Datum: the pivot shaft from which a forklift's tilting frame hangs. X forward, Z up (mm).
- The frame's cross bar. The load leans back on it, and the tilt cylinder pushes it forward.
- Two greased slide pads, 130 x 60, on its front at X 52, Y ±215, Z -285. Each has two M6 screws 80 apart. Together they press back with 43 kN.
- Cylinder lugs, welded to its back at Y ±23, Z -285: 39 kN forward, 53 kN down.
- Two arms from the shaft, 25 thick, at Y ±184.5.
- The fork frame slides ±60 sideways. Its hooks, 25 thick at Y ±305, hold on behind the bar: their front is at X 10, and the slot over the bar ends at Z -222.
- Inclinometer on top: two M5 screws 64 apart, around Y -115.
- 200 a year.

The cylinder pushes in the middle and the pads push back 215 to each side, so this is a beam. Less what the arms take, the forward bending is about 3.8 kN·m; the downward pull between the arms adds 26.5 kN x 161 mm = 4.3 kN·m.

Flat bar of S355, 40 thick and 120 high, sees 120 N/mm² from the first and 45 from the second. That is 165 at the worst corner, under half the yield. At 30 thick the first alone would be 211.

The hooks swing out to Y 377 when fully shifted, so the bar is 770 long and they never run off its ends. It stands 2 ahead of them, and 3 below their slots.

Sawing and drilling make it. A 5 mm hole runs through behind each pad, with a nipple's thread at the back, so the pads are greased without taking the forks off.

The part in FreeCAD (millimetres):

```python
"""Pressure bar. The origin is the middle of its back face, at X 12, Y 0, Z -285 from the pivot shaft; x runs forward, z up."""

import FreeCAD as App
import Part
from FreeCAD import Vector

SIDES = (-1, 1)
PITCH = {3: 0.5, 4: 0.7, 5: 0.8, 6: 1, 8: 1.25, 10: 1.5, 12: 1.75, 16: 2}
NIPPLE_DEPTH = 8
GREASE_WAY = 5
PRESS_T = 40
PRESS_H = 120
PRESS_L = 770
STRIP_Y = 215
STRIP_PITCH = 80
TILT_SENSOR_Y = -115
NIPPLE_D = 6  # thread, major diameter
FORE = Vector(1, 0, 0)
AFT = Vector(-1, 0, 0)
DOWN = Vector(0, 0, -1)


def drilled(shape, d, depth, points, way):
    """The shape with holes drilled that way from the points."""
    return shape.cut([Part.makeCylinder(d / 2, depth, p, way) for p in points])


def tapped(shape, size, depth, points, way):
    """Blind threads, with the core drilled three pitches deeper."""
    pitch = PITCH[size]
    shape = drilled(shape, size, depth, points, way)
    return drilled(shape, size - pitch, depth + 3 * pitch, points, way)


def grease_way(shape, depth, points, way):
    """A nipple's thread, and its core drilled on to the slide pad."""
    shape = drilled(shape, NIPPLE_D, NIPPLE_DEPTH, points, way)
    return drilled(shape, GREASE_WAY, depth, points, way)


def box_holes(size):
    """The four screws in the foot of a bought box, or two if it is narrow."""
    return [(i * (size[0] / 2 - 8), j * (size[1] / 2 - 10)) for i in SIDES for j in (SIDES if size[1] > 80 else (0,))]


PAD_NIPPLES = [Vector(0, s * STRIP_Y, 0) for s in SIDES]
TILT_SENSOR = (80, 34, 30)

bar = Part.makeBox(PRESS_T, PRESS_L, PRESS_H, Vector(0, -PRESS_L / 2, -PRESS_H / 2))
bar = tapped(bar, 6, 16, [Vector(PRESS_T, s * STRIP_Y + k * STRIP_PITCH / 2, 0) for s in SIDES for k in SIDES], AFT)
bar = tapped(bar, 5, 14, [Vector(PRESS_T / 2, TILT_SENSOR_Y + u, PRESS_H / 2) for u, _ in box_holes(TILT_SENSOR)], DOWN)
bar = grease_way(bar, PRESS_T, PAD_NIPPLES, FORE)

result = bar
Part.show(result)
```
